The hand-drive station of a sound sculpture has a steel floor plate below and an oak block above; this layer joins them. Datum: the common vertical centreline.
- Below: a plate 195 mm square and 9.53 thick, with four M8 x 45 countersunk bolts coming up at 61 mm either way from the centre. Their nuts are 6.8 mm high, on washers 24 mm across and 2 thick.
- Above: an oak block 81 mm square and 50.8 high, centred, its underside free for fixing. Spanner access to the nuts must remain beside it.
- Load: 50 N sideways, 282 mm above this part's top face, so 14 N m of tilt.
- Heated rooms, dry in winter and damp in summer.
- Light, as the station is carried by hand.
- A single piece is wanted.

Spruce is light and cheap, and a planed board of 25.4 mm suits the bolts: plate, board, washer and nut add up to 43.7 mm of the 45. Sawn 156 mm square, the board reaches 5 mm past the washers. The washers stay 17 mm clear of the oak block's corners.

The bolt holes are 10 mm for 8 mm bolts, so the board can swell and shrink by 1 mm at each bolt without splitting; the wide washers still cover the holes.

Two 5.5 mm holes, 14 mm out each way on a diagonal, take 5 x 65 wood screws from below, countersunk so that the board lies flat on the plate. They reach nearly 40 mm into the oak. With the block tilting about its edge, 14 N m puts about 210 N on the farther screw, a modest pull for that length in oak. The long edges are eased by 1 mm.

CAD program (CadQuery, mm):

```python
"""Plinth."""

import cadquery as cq

BOARD_T, EASE = 25.4, 1  # planed boards, and the radius on their long edges
BOLT_HOLE_WOOD = 10
LONG_SCREW_CLEAR, LONG_SCREW_SINK = 5.5, 10.6
PLINTH_W = 156
PLINTH_BOLTS = [(x, y) for x in (-61, 61) for y in (-61, 61)]
RISER_SCREWS = [(-14, -14), (14, 14)]

wood = (
    cq.Workplane("XY")
    .box(PLINTH_W, PLINTH_W, BOARD_T, centered=(True, True, False))
    .edges("|X")
    .fillet(EASE)
)

# The holes are drilled from the underside, where the screw heads sit
result = (
    wood.copyWorkplane(cq.Workplane("YX"))
    .pushPoints([(y, x) for x, y in PLINTH_BOLTS])
    .hole(BOLT_HOLE_WOOD)
    .pushPoints([(y, x) for x, y in RISER_SCREWS])
    .cskHole(LONG_SCREW_CLEAR, LONG_SCREW_SINK, 90)
)
```
